- A level hinge pin at the foot of a drilling rig's boom. One carries the boom, and two the cylinders that lift it.
- Datum: the outer face of one fork plate, distances along the pin.
- Fork: two plates, each 40 mm thick, with 156 between them and bores of 80.
- Between them turns a link 150 wide, with two bronze-lined bushes, 80 bore and 60 long, one at each end.
- Worst load: 970 kN across the boom's pin, when both cylinders hold 484 kN.
- The pin must not turn in the fork. A keeper plate, 8 thick, is bolted to the datum face, its straight edge 31.2 from the pin's axis.
- Greased, but in grit; removable in the mine.
- 180 a year.

Bending decides. Each bush passes on 485 kN, 53 mm inside the middle of its fork plate: 25.7 kN m on an 80 mm pin gives 510 MPa. Plain structural steel would yield, while tempered 42CrMo4 stands 650. The bushes see 485,000 / (80 × 60) = 101 MPa.

The pin is turned with a head of 88 that rests on the datum face. A slot milled into one side of the head, 31 from the axis and 9 wide, takes the keeper. This one plate stops the pin from turning and from sliding out. The head is 16 thick, so that 7.5 remains outside the slot.

The far end carries a groove for a standard 80 mm circlip, 0.8 beyond the fork, since a welded fork may spread a little. The shank is 79.94, to slide in by hand. Its running surface is induction hardened and ground against grit; head and groove stay soft and tough.

The part in CadQuery (millimetres):

```python
"""Lift pin."""

import cadquery as cq

CIRCLIPS = {30: (28.6, 1.6, 1.5, 4), 40: (37.5, 1.85, 1.75, 5), 60: (57, 2.15, 2, 6), 80: (76.5, 2.65, 2.5, 7.5)}  # DIN 471: groove, slot, thickness, width
HEAVY_T = 40
PIN_PLAY = 0.06
END_PLAY = 0.5
SIDE_PLAY = 0.5
FOOT_PIN = 80
MAIN_PIN = 60
CLIP_PLAY = 0.8  # takes up the spread of a welded fork
PIN_HEAD = 7
FOOT_PIN_HEAD = 4
KEEPER_T = 8
KEEPER_FLAT = 21
KEPT_CROWN = 16
KEEPER_SLOT = (-KEEPER_T - END_PLAY, END_PLAY)
KEEPER_SHIFT = (FOOT_PIN - MAIN_PIN) / 2  # the same keeper serves the pins of the boom's foot
FOOT_LINK = 150
MAIN_LINK = 140
SMALL_LINK = 100
BUSH_FLANGES = {FOOT_LINK: (130, 2.5), MAIN_LINK: (90, 2.5), SMALL_LINK: (90, 2.5)}
FORK_GAPS = {size: size + 2 * (flange[1] + SIDE_PLAY) for size, flange in BUSH_FLANGES.items()}
LIFT_PIN = (FOOT_PIN, FORK_GAPS[FOOT_LINK] + 2 * HEAVY_T)


def headed_pin(diameter, grip, crown=10, rim=PIN_HEAD):
    """Head under z = 0, shank f7, a DIN 471 groove beyond the grip."""
    groove, slot = CIRCLIPS[diameter][:2]
    r, head, seat, tip = diameter / 2 - PIN_PLAY / 2, diameter / 2 + rim, grip + CLIP_PLAY, grip + 9
    return (
        cq.Workplane("XZ")
        .polyline([(0, -crown), (head - 1, -crown), (head, 1 - crown), (head, 0), (r, 0), (r, seat), (groove / 2, seat), (groove / 2, seat + slot), (r, seat + slot),
                   (r, tip - 1.5), (r - 1, tip), (0, tip)])
        .close()
        .revolve(360, (0, 0), (0, 1))
    )


def keeper_slot(shift=0):
    return (
        cq.Workplane("XY")
        .box(MAIN_PIN - KEEPER_FLAT - shift, 2 * MAIN_PIN, KEEPER_SLOT[1] - KEEPER_SLOT[0], centered=(False, True, False))
        .translate((-MAIN_PIN, 0, KEEPER_SLOT[0]))
    )


size = LIFT_PIN

result = headed_pin(*size, KEPT_CROWN, FOOT_PIN_HEAD).cut(keeper_slot(KEEPER_SHIFT))
```
